This piece closes the rear of a wooden drawer box that holds 5 kg of papers. Work from the sides' lower edge and rear end. The sides are 172 mm high, with inner faces 666 mm apart; each has an upright groove over its full height, 6.2 mm wide and 6 mm deep, centred 11 mm in from the rear end. A 6 mm plywood floor has its underside 6.75 mm up, and its rear edge stops 8.5 mm short of the rear end. The case has a rail 176 mm above the sides' lower edge, which the box must pass under in all weathers. Papers slide against the piece when the drawer is pushed shut, and it carries up to half the floor's load, 25 N. One is needed per drawer, 300 a year.

Here the piece has to lock the sides and hold the floor's rear edge. I use solid teak, 14 mm thick, sawn and routed, with its rear face flush with the sides' ends.

At each end a tongue 6 mm thick and 5.5 mm long stands at the inner face and is glued into the side's groove. It is set forward, so the side keeps about 8 mm of wood behind its groove. The whole piece is 677 mm long.

The height is 172 mm, like the sides. Across the grain it may grow 172 × 0.7% = 1.2 mm, and there is 4 mm to the rail above.

The floor sits in a groove 6.5 mm high and 6 mm deep, cut right through the tongues so that the floor's corners pass. It has 0.5 mm of play in height and in depth. Below it remains a lip of 6.75 mm, ample for 25 N spread over the width.

CAD program (OpenSCAD, mm):

```openscad
// Drawer back. Inner face toward +y, with a tongue at each end.
//
// The origin is the middle of the piece: the sides' lower edge is at z = -86 and their rear end at y = -7.

$fn = 96;

WIDTH = 820;
POST_W = 50;
SLIP = 0.5;  // play of the drawer's floor in the height of its groove
END_PLAY = 0.5;  // at the ends of boards
OPENING = WIDTH - 2 * POST_W;
SLIDE_ROOM = 13;
BOX_H = 172;
BOX_T = 14;
LOCK = 6;  // tongues and grooves of the box
FLOOR_T = 6;
FLOOR_RISE = 7;
BOX_W = OPENING - 2 * SLIDE_ROOM;
BOX_INSIDE = BOX_W - 2 * BOX_T;
FLOOR_Z = FLOOR_RISE + (FLOOR_T - BOX_H) / 2;
FLOOR_L = BOX_INSIDE + 2 * (LOCK - END_PLAY);
eps = 0.01;

module tongues() {
    translate([-FLOOR_L / 2, BOX_T / 2 - LOCK, -BOX_H / 2])
        cube([FLOOR_L, LOCK, BOX_H]);
}

module groove() {
    translate([-BOX_W / 2, BOX_T / 2 - LOCK, FLOOR_Z - (FLOOR_T + SLIP) / 2])
        cube([BOX_W, LOCK + eps, FLOOR_T + SLIP]);
}

difference() {
    union() {
        cube([BOX_INSIDE, BOX_T, BOX_H], center = true);
        tongues();
    }
    groove();
}
```
